On a quarter-turn cabinet lock, this part swings behind the door frame and holds the door shut. The lock's axis is the datum: it ends in an 8 mm square with an M5 screw, and the part's front face seats 0.3 mm behind the rear face of the frame. The frame's edge is 29 mm from the axis and the cabinet's side wall 52.8 mm. The unsealed door may stand up to 2 mm proud when the key is turned, and has to be drawn in over the 90 degree turn. Seen from the front, locking swings the part anticlockwise, from pointing up to pointing left. A tug on the locked door puts 55 N on the part at the frame's edge. It works indoors, and 1,500 are made a year.

The cam reaches 44 mm from the axis. That gives 15 mm of overlap behind the frame and still clears the side wall by more than 8 mm as it turns.

To catch a door that stands proud, the leading edge is ground to a ramp, 7 mm wide and 2 mm deep. With the 0.3 mm of clearance it gets behind the frame from 2.3 mm out and pulls the door in as the key turns.

The weakest section is beside the 8.2 mm square hole, where 7.8 mm of width remains. Taking the lever to the hole's edge, 55 x 24.9 / (7.8 x 3.04² / 6) = 114 MPa, which 3.04 mm DC01 carries. The arm widens to 19 mm beyond the hub. It is laser cut flat, ground, tumbled and zinc plated, since paint would rub off on the frame.

The part in build123d (millimetres):

```python
"""Lock cam."""

from build123d import *

LOCK_SQUARE = 8
CAM_REACH, CAM_NECK, CAM_WIDTH, CAM_GAUGE, CAM_RAMP = 44, 15, 19, 3.04, (7, 2)
CUT = Mode.SUBTRACT
ramped = True

y = CAM_WIDTH / 2
half = [(0, 8), (-10, 8), (-CAM_NECK, y), (-CAM_REACH, y)]
with BuildPart() as cam:
    with BuildSketch() as outline:
        Polygon(*half, *[(a, -b) for a, b in half[::-1]], align=None)
        fillet(outline.vertices().group_by(Axis.X)[0], 4)
        Circle(8)
        Rectangle(LOCK_SQUARE + 0.2, LOCK_SQUARE + 0.2, mode=CUT)
    extrude(amount=CAM_GAUGE)
    if ramped:  # the leading edge draws the door in
        with BuildSketch(Plane.YZ.offset(-CAM_REACH)), Locations((-y, CAM_GAUGE)):
            Polygon((0, 0), (0, -CAM_RAMP[1]), (CAM_RAMP[0], 0), align=None)
        extrude(amount=CAM_REACH - CAM_NECK, mode=CUT)

result = cam.part
```
